Two parallel pins, 200 mm apart, belong to a drive's crank and to a robot's shin; this link makes the shin follow the crank through 110 degrees. On each pin runs a bush of 20 mm bore, 23 mm outside and 11.5 mm long, with a 30 mm flange 1.5 mm thick. Between the faces beside each pin there is 12.4 mm, flange and side play included. At one end of the travel a 33 mm round collar on the crank's axis lies beside the link, its centre 25.8 mm from the line between the pins; at the other end the same holds for a 32 mm eye on the knee's axis. The link is pulled with up to 14.7 kN. Forty a year.

The load is a straight pull, so a flat bar with two eyes is enough, milled from 7075 plate in two set-ups.

Of the 12.4 mm between the faces the flange takes 1.5 and the play 0.4, which leaves a thickness of 10.5 mm. The collar sets the width: 25.8 - 16.5 = 9.3 mm lies between it and the centre line. A shank 14 mm wide takes 7 of these and leaves 2.3 mm of air. It sees 14.7 kN / (14 x 10.5 mm²) = 100 MPa.

The eyes are 33 mm across with a 23 mm bore for the pressed bush. Their two 5 mm walls see 140 MPa, the highest mean stress in the link and well within 7075-T6. Radii of 15 mm lead from shank to eye, clear of the collar.

The model, in CadQuery:

```python
"""Knee rod. Closes the parallelogram of crank and shin lever; it is in tension when the leg carries the robot."""

import cadquery as cq

KNEE_DRIVE_DROP = 185
THIGH = 385
LEAD_IN = 0.4

KNEE_ROD_T = 10.5
KNEE_ROD_EYE = 16.5
ROD_PIN = 20


def bored(body, points, d):
    """A seat down through the body from each point on its top face, with its lead-in."""
    return (
        body.faces(">Z")
        .workplane(origin=(0, 0, 0))
        .pushPoints(points)
        .cskHole(d, d + 2 * LEAD_IN, 90)
    )


length, eye, half = THIGH - KNEE_DRIVE_DROP, KNEE_ROD_EYE, 7
ends = [(0, 0), (length, 0)]

shank = cq.Workplane("XY").box(length, 2 * half, KNEE_ROD_T, centered=(False, True, False))
rod = (
    cq.Workplane("XY")
    .pushPoints(ends)
    .circle(eye)
    .extrude(KNEE_ROD_T)
    .union(shank)
    .edges("|Z")
    .filter(lambda e: abs(abs(e.Center().y) - half) < 0.01)
    .fillet(15)
)
rod = bored(rod, ends, ROD_PIN + 3)

result = rod
```
